This shaft carries an eccentric cam between a gearmotor and an outer bearing, and 240 are needed a year. All distances run from the gearhead's face. The gearhead's 3 mm output shaft ends at 14.2 mm and has a flat, 2.8 mm over it, from 3.2 to 9.9 mm; screw heads below reach up to 4.5 mm. The cam has a 6 mm bore, is 5 mm thick and starts at 23 mm. A 5 × 9 × 2.5 mm ball bearing starts at 29.5 mm and must slip on by hand, and a nut with M5 × 0.5 thread follows from 32 to 34 mm. Round the shaft the bracket leaves 13 mm up to 13 mm, then 8.5 mm; a 6.8 mm side opening centred at 9.3 mm is the only way in for a key. The cam brings 29 N of side load at work. At its overrun stops, which a pin in the cam meets 6.6 mm from the axis, it brings 0.3 N m at peak, both ways, and with it another 45 N of side load. The shaft runs in a clean room.

Every seat is round and on one axis, so the outside is turned in a single chucking from 303 stainless, which also needs no coating in a clean room.

The hub is 10 mm across, from 5 to 12 mm, and clears the screw heads by 0.5 mm. Its 3 mm bore takes 9.2 mm of the output shaft. An M3 set screw at 8 mm bears on the flat and lies within the side opening.

A 7.5 mm neck runs to 23 mm, where its end makes the shoulder for the cam. The cam's seat is ground to 5.995 mm, because a clamped cam grips better the less play it has to close. At 29.5 mm the shaft steps down to a 4.986 mm journal, so the bearing slips on by hand against a shoulder. The last 2 mm carry the nut's thread.

The part in build123d (millimetres):

```python
"""Cam shaft."""

from collections import namedtuple
from build123d import *

UP = (0, 0, 1)
LEFT = (-1, 0, 0)
PITCH = {1.6: 0.35, 2: 0.4, 2.5: 0.45, 3: 0.5, 4: 0.7}  # ISO metric coarse
LEAD_IN = 0.3
Holes = namedtuple("Holes", "kind d depth along spots through seat", defaults=(True, None))
OUTPUT_D = 3
OUTPUT_L = 14.2
FOOT_TOP = 28.5
END_PLATE_T = 5.5
BEARING_BORE = 5
BEARING_LIP = 1
JOURNAL_D = BEARING_BORE - 0.014  # f6: the inner ring slips on by hand
HUB_D, HUB_START, HUB_END, NECK_D, CAM_BORE = 10, 5, 12, 7.5, 6
HUB_SCREW_Z = 8
CAM_SEAT_D = CAM_BORE - 0.005  # ground, h6 in the cam's H7 bore; the clamped cam grips with 1.4 N m at 0.025 of play
SHAFT_END = FOOT_TOP + END_PLATE_T
BEARING_Z = FOOT_TOP + BEARING_LIP
CAM_Z = 23
SHAFT_HOLES = [Holes("tap", 3, HUB_D / 2, LEFT, [(HUB_D / 2, 0, HUB_SCREW_Z)])]


def outline(plane, corners):
    """A closed sketch through corners (x, y) or (x, y, radius)."""
    with BuildSketch(plane, mode=Mode.PRIVATE) as sketch:
        with BuildLine():
            Polyline([c[:2] for c in corners], close=True)
        make_face()
        for corner in corners:
            if len(corner) > 2:
                fillet(sketch.vertices().sort_by_distance((*corner[:2], 0))[0], corner[2])
    return sketch.sketch


def barrel(d, length, at=(0, 0, 0), along=UP, mode=Mode.ADD):
    with Locations(Plane(at, z_dir=along)):
        Cylinder(d / 2, length, align=(Align.CENTER, Align.CENTER, Align.MIN), mode=mode)


def countersink(d, small, at, along):
    with Locations(Plane(at, z_dir=along)):
        Cone(d / 2, small / 2, (d - small) / 2, align=(Align.CENTER, Align.CENTER, Align.MIN), mode=Mode.SUBTRACT)


def turned(profile, mode=Mode.ADD):
    """Revolves a profile of (diameter, z) about z."""
    revolve(outline(Plane.XZ, [(d / 2, *rest) for d, *rest in profile]), Axis.Z, mode=mode)


def drill(rows):
    for row in rows:
        for at in row.spots:
            barrel(row.d, row.depth, at, row.along, Mode.SUBTRACT)
            if row.kind == "tap" and not row.through:
                barrel(row.d - PITCH[row.d], row.depth + 2 * PITCH[row.d], at, row.along, Mode.SUBTRACT)
            if row.kind == "ream":
                countersink(row.d + 2 * LEAD_IN, row.d, at, row.along)
                if not row.through:
                    barrel(round(row.d - 0.2, 1), row.depth + 0.6, at, row.along, Mode.SUBTRACT)
            if row.seat and row.seat[1]:
                barrel(*row.seat, at, row.along, Mode.SUBTRACT)
            elif row.seat:
                countersink(row.seat[0], row.d, at, row.along)


SHAFT_PROFILE = [(BEARING_BORE - 0.7, SHAFT_END), (JOURNAL_D, SHAFT_END - 0.35), (JOURNAL_D, BEARING_Z), (CAM_SEAT_D, BEARING_Z), (CAM_SEAT_D, CAM_Z),
                 (NECK_D, CAM_Z), (NECK_D, HUB_END), (HUB_D - 2 * LEAD_IN, HUB_END), (HUB_D, HUB_END - LEAD_IN), (HUB_D, HUB_START)]
SHAFT_BORE = Holes("ream", OUTPUT_D, OUTPUT_L + 0.5 - HUB_START, UP, [(0, 0, HUB_START)], False)

with BuildPart() as part:
    turned([(0, SHAFT_END), *SHAFT_PROFILE, (0, HUB_START)])  # M5 x 0.5 at its end
    drill([SHAFT_BORE, *SHAFT_HOLES])

result = part.part
```
